This is a finger segment of a posable display hand, 30.5 mm from joint to joint, and twenty are used a year. At its root it turns in a cup of 8 mm radius on a fixed tongue, 4 mm thick and rounded to 5 mm radius about a 2 mm spring pin; at its other end it holds the next segment's tongue, whose round peg is 7.85 mm thick and reaches 15 mm back from the next joint. Each joint bends 85° inward and 42° back and stays where it is put, the next segment has a 15 mm ball, and neighbouring fingers stand at least 19.5 mm apart at their roots.

A round finger comes straight off the lathe, so I turn this one from beech rod and mill only the cup and the slot.

The root is a ball of 7.5 mm radius, 0.5 mm clear of its cup. A small shoulder behind it leads to a body 15.8 mm across, which leaves 3.7 mm to the next finger at the root.

The slot is 4.2 mm wide for the 4 mm tongue, so the cheeks stay close, and it ends 5.5 mm past the pin, half a millimetre clear of the eye. It is open to front and back for the whole swing.

The body stops 4 mm short of the next joint. The cup there has 8 mm radius and is cut away on the inner side, which lets the next segment bend to 85°. The 8 mm peg hole is 15 mm deep from that joint, and 10 mm of solid wood remains between it and the slot.

The part in CadQuery (millimetres):

```python
"""Long phalanx."""

import math
import cadquery as cq

FINGER = dict(ball=7.5, body=7.9, cup=8, rim=4, eye=5, thick=4, dowel=8, grip=7, hole=2)
SLOT_PLAY, EYE_PLAY = 0.2, 0.5
KNUCKLE_STEP = 1.2  # the shoulder behind each ball
LONG_PHALANX = 30.5


def segment_outline(joint, length):
    """Half section of a finger segment, from the pole of its ball to its end."""
    ball, body = joint["ball"], joint["body"]
    neck = math.sqrt(ball**2 - KNUCKLE_STEP**2)
    return (
        cq.Workplane("XZ")
        .moveTo(0, -ball)
        .threePointArc((ball * math.sqrt(0.5), -ball * math.sqrt(0.5)), (neck, KNUCKLE_STEP))
        .lineTo(body, 2 * KNUCKLE_STEP)
        .lineTo(body, length - joint["rim"])
        .lineTo(0, length - joint["rim"])
        .close()
    )


def knuckle_cup(piece, joint, length, reach):
    """The cup of a knuckle, open toward +Y, where the next segment bends to."""
    centre = (0, 0, length)
    return (
        piece
        .cut(cq.Workplane("XY", origin=centre).sphere(joint["cup"]))
        .cut(cq.Workplane("XZ", origin=centre).circle(joint["cup"]).extrude(-reach))
    )


joint = FINGER
length = LONG_PHALANX

piece = segment_outline(joint, length).revolve(360, (0, 0, 0), (0, 1, 0))
piece = piece.cut(
    cq.Workplane("XY", origin=(0, 0, joint["eye"] + EYE_PLAY))
    .rect(joint["thick"] + SLOT_PLAY, 3 * joint["ball"])
    .extrude(-3 * joint["ball"])
)
piece = piece.cut(cq.Workplane("YZ").circle(joint["hole"] / 2).extrude(joint["body"], both=True))
piece = knuckle_cup(piece, joint, length, 2 * joint["body"])
piece = piece.cut(
    cq.Workplane("XY", origin=(0, 0, length))
    .circle(joint["dowel"] / 2)
    .extrude(-(joint["cup"] + joint["grip"]))
)

result = piece
```
